Needed: the housing that holds an idler spindle's two taper roller bearings, 60 × 110 × 23.75 mm, back to back. The spindle turns at up to 2 rpm under 3.0 kN of thrust from the front, and 20 housings are needed a year.

The spindle puts the outer ends of the inner rings 148 mm apart and the backs of the outer rings 100.5 mm apart. A seal cap closes each end with four M6 screws on a 125 mm circle, at 45°, and a 109.9 mm spigot, 3 mm long. The caps' faces must stand clear of the inner rings.

The housing goes from the front into a 140 mm bore in a 12.7 mm steel wall with a machined face, 190 mm across. The wall has six M10 threads on a 165 mm circle. Behind it, 190 mm is free. Grease must stay in; welding dust must stay out.

Both bearing seats have to lie on one line, so they go in one turned piece. Hollow S235 bar saves most of the boring. One end is finished first, then the body is held in soft jaws for the second seat.

The housing is 152 mm long, which keeps each cap's face 2 mm outside the inner rings. The seats are 109.97 mm, a light press for rings that don't turn, and 25.75 mm deep. Between them a 100 mm bore leaves shoulders 5 mm high. The thrust on one shoulder is 3,016 N over 1,644 mm², or 1.8 MPa.

The flange is at the very front, 188 mm across and 15 mm thick, so the thrust seats it on the wall. The 139.94 mm body leaves 15 mm of wall round the bearings, enough for the caps' M6 threads.

The part in CadQuery (millimetres):

```python
"""Tail cartridge."""

import cadquery as cq

PITCH = {3: 0.5, 4: 0.7, 5: 0.8, 6: 1, 8: 1.25, 10: 1.5, 12: 1.75, 16: 2, 20: 2.5}  # ISO metric coarse
CLEAR = {3: 3.4, 4: 4.5, 5: 5.5, 6: 6.6, 8: 9, 10: 11, 12: 13.5}  # ISO 273 medium
SPOT = 1
STOCK_L = 217
TAIL_X = 335
BEARING_AT = 62
CARTRIDGE_AT, CARTRIDGE_L, CARTRIDGE_D, CARTRIDGE_LAND = 60, 152, 140, 100
CARTRIDGE_FLANGE, CARTRIDGE_FLANGE_H, CARTRIDGE_PCD = 188, 15, 165
TAIL_NOSE = 626
CAP_PCD = 125
TAPER_OD = 110  # outside diameter
TAPER_T = 23.75  # width in all, back to back


def tapped(size, depth, pcd, count, start):
    """A ring of blind threads, with the tap drill three pitches deeper."""
    drill = round(size - PITCH[size] + 0.01, 1)
    ring = cq.Workplane("XY").polarArray(pcd / 2, start, 360, count)
    threads = ring.circle(size / 2).extrude(depth)
    drills = (
        cq.Workplane("XY")
        .polarArray(pcd / 2, start, 360, count)
        .circle(drill / 2)
        .extrude(depth + 3 * PITCH[size])
    )
    return threads.union(drills)


TAIL_FLANGE = TAIL_NOSE - TAIL_X - STOCK_L + SPOT - CARTRIDGE_AT
flange = TAIL_FLANGE

depth, body, seat = BEARING_AT - CARTRIDGE_AT + TAPER_T, CARTRIDGE_D - 0.06, TAPER_OD - 0.03  # N7

barrel = cq.Workplane("XY").circle(body / 2).extrude(CARTRIDGE_L).faces(">Z").edges().chamfer(1)
land = cq.Workplane("XY").circle(CARTRIDGE_LAND / 2).extrude(CARTRIDGE_L)
front_seat = cq.Workplane("XY").circle(seat / 2).extrude(depth)
rear_seat = front_seat.translate((0, 0, CARTRIDGE_L - depth))

housing = (
    cq.Workplane("XY", origin=(0, 0, flange - CARTRIDGE_FLANGE_H))
    .circle(CARTRIDGE_FLANGE / 2)
    .extrude(CARTRIDGE_FLANGE_H)
    .faces("|Z")
    .edges()
    .chamfer(1)
    .union(barrel)
    .cut(land)
    .cut(front_seat)
    .cut(rear_seat)
    .faces("<Z or >Z")
    .edges(cq.selectors.RadiusNthSelector(0))
    .chamfer(1)
)

bolts = (
    cq.Workplane("XY", origin=(0, 0, flange - CARTRIDGE_FLANGE_H))
    .polarArray(CARTRIDGE_PCD / 2, 0, 360, 6)
    .circle(CLEAR[10] / 2)
    .extrude(CARTRIDGE_FLANGE_H)
)
cap_screws = tapped(6, 13, CAP_PCD, 4, 45)

result = (
    housing.cut(bolts)
    .cut(cap_screws)
    .cut(cap_screws.mirror("XY").translate((0, 0, CARTRIDGE_L)))
)
```
